Design the lower cover of a servo: it closes the case, houses the board and lets the lead out. Measure from the centre of its underside, in mm.

The seam with the metal case is at z 6.3, plan 40.3 x 20.2 with R1.5 corners. The case has a 0.65 rim, recessed 0.6 inside. Four 2 mm screws enter from below at x ±7.65, y ±17.7; their heads, 3.6 x 1.1, seat at z 1.6 and must not stand out.

The board's underside is at z 2.7, 16.6 wide. It ends at y ±15.2, but for a tongue 10.0 wide that runs on to y −18.2 and a key 4.8 wide that runs on into the grommet, to y 17.65; the motor holds it from above, and a foam pad 2.0 thick should be squeezed to 1.5 beneath it. The 17.0 motor reaches down to z 4.1 at y −9.2.

At the +y end a rubber grommet has a flange 8.0 wide and 2.2 thick inside the wall, and a neck of 5.84 x 2.8 centred at z 5.1, to be squeezed. Expect knocks. 20,000 a year.

A shallow tray with posts, ribs and shelves is a plain two-part moulding. I use PA6-GF30, with 1.5 walls and a 1.2 floor, which gives the pad its 1.5 of height.

A lip 0.6 high enters the case's rim with 0.08 of play. The corners are recessed 4.9 square and 1.6 deep, so the screw heads sit 0.5 inside the underside. Solid posts above them carry the clamping force up to the seam.

Shelves stop 0.2 below the board. The motor and pad hold it, and the shelves only catch it in a knock.

The lead's exit is 5.6 x 2.4, which squeezes the neck by 0.24 and 0.4. It is open at the seam, so the grommet drops in and the mould needs no slide. Two ribs with a 6.0 gap stand behind the flange and keep it against the wall.

CAD program (CadQuery, mm):

```python
"""Bottom cover."""

import math

import cadquery as cq

LENGTH, WIDTH, CORNER_R = 40.3, 20.2, 1.5
Z_CASE = 6.3
DRAFT = 0.6
OUTER_DRAFT = 1.0
INSIDE_R = 0.4
LEAD_IN = 0.3
WALL = 1.5  # the metal case's wall is the same
RIM, LIP_H, LIP_PLAY, REBATE_R = 0.65, 0.6, 0.08, 1.6  # the sections locate in each other by lips
SCREW_INSET = 2.45
SCREW_X, SCREW_Y = WIDTH / 2 - SCREW_INSET, LENGTH / 2 - SCREW_INSET
SCREW_CLEAR = 2.3
POST_R = 2.0
FLOOR, BOTTOM_CHAMFER, RECESS_H = 1.2, 0.9, 1.6
EXIT_W, EXIT_H = 5.6, 2.4  # smaller than the grommet's neck, to squeeze it
GROMMET_T = 2.2
GROMMET_RIB_T = 0.9
GROMMET_RIB_GAP = 6.0
SHELF_PLAY = 0.2  # motor and grommet carry the board; the shelves only catch it in a knock
Y_GROMMET = LENGTH / 2 - WALL - GROMMET_T / 2
Z_MOTOR = 21.1
MOTOR_L = 17.0
MOTOR_FOOT_H = 0.4
BOARD_T = 1.0
Z_BOARD = Z_MOTOR - MOTOR_L - MOTOR_FOOT_H - BOARD_T


def level(z):
    """The workplane at height z."""
    return cq.Workplane("XY", origin=(0, 0, z))


def outline(inset=0.0, radius=CORNER_R):
    """The body's plan, set in by inset."""
    return cq.Sketch().rect(WIDTH - 2 * inset, LENGTH - 2 * inset).vertices().fillet(radius)


def corner_blocks(reach, z, height, inset=0.0, taper=0.0):
    """The four corners of the plan, to reach beyond the screws' axes."""
    side = 2 * SCREW_INSET + 4 * reach
    block = (
        cq.Workplane("XY", origin=(WIDTH / 2 + reach, LENGTH / 2 + reach, z))
        .placeSketch(cq.Sketch().rect(side, side).vertices().fillet(reach))
        .extrude(height, taper=taper)
    )
    if inset:
        block = block.intersect(level(z).placeSketch(outline(inset)).extrude(height))
    return block.mirror("YZ", union=True).mirror("XZ", union=True)


def pocket(plan, z, depth, taper=0.0):
    """The room of a moulded pocket, rounded where its walls meet its floor."""
    room = level(z).placeSketch(plan).extrude(-depth, taper=taper)
    return room.faces("<Z").edges().fillet(INSIDE_R)


z_lip, z_shelf = Z_CASE + LIP_H, Z_BOARD - SHELF_PLAY

tray = (
    level(Z_CASE)
    .placeSketch(outline())
    .extrude(-Z_CASE, taper=OUTER_DRAFT)
    .faces("<Z")
    .edges()
    .chamfer(BOTTOM_CHAMFER)
)
lip = (
    level(Z_CASE)
    .placeSketch(outline(RIM + LIP_PLAY, REBATE_R))
    .extrude(LIP_H)
    .faces(">Z")
    .edges()
    .chamfer(LEAD_IN)
)
tray = tray.union(lip).cut(pocket(outline(WALL, 0.6), z_lip, z_lip - FLOOR, DRAFT))

# Shelves for the board, screw posts and the grommet's ribs
tray = tray.union(corner_blocks(SCREW_INSET + 1.0, FLOOR, z_shelf - FLOOR, inset=1.0))
tray = tray.union(corner_blocks(POST_R + 0.1, z_lip, z_shelf - z_lip, inset=1.0, taper=-DRAFT))

rib_h = Z_CASE - FLOOR
rib_spread = 2 * rib_h * math.tan(math.radians(DRAFT))  # the ribs are thicker at the floor
rib_x = (SCREW_X + GROMMET_RIB_GAP / 2) / 2
rib_y = Y_GROMMET - (GROMMET_T + GROMMET_RIB_T) / 2
ribs = (
    level(FLOOR)
    .pushPoints([(-rib_x, rib_y), (rib_x, rib_y)])
    .rect(SCREW_X - GROMMET_RIB_GAP / 2 + rib_spread, GROMMET_RIB_T + rib_spread)
    .extrude(rib_h, taper=DRAFT)
)
tray = tray.union(ribs)

tray = tray.cut(corner_blocks(SCREW_INSET, 0, RECESS_H))

screw_hole = cq.Solid.makeCone(SCREW_CLEAR / 2 - 0.02, SCREW_CLEAR / 2 + 0.05, z_lip)
tray = tray.cut(
    cq.Workplane("XY")
    .rarray(2 * SCREW_X, 2 * SCREW_Y, 2, 2)
    .eachpoint(lambda loc: screw_hole.moved(loc))
)

cable_exit = cq.Workplane("XY", origin=(0, LENGTH / 2, Z_CASE - EXIT_H)).box(
    EXIT_W, 2 * WALL + 0.4, EXIT_H + LIP_H, centered=(True, True, False)
)
result = tray.cut(cable_exit)
```
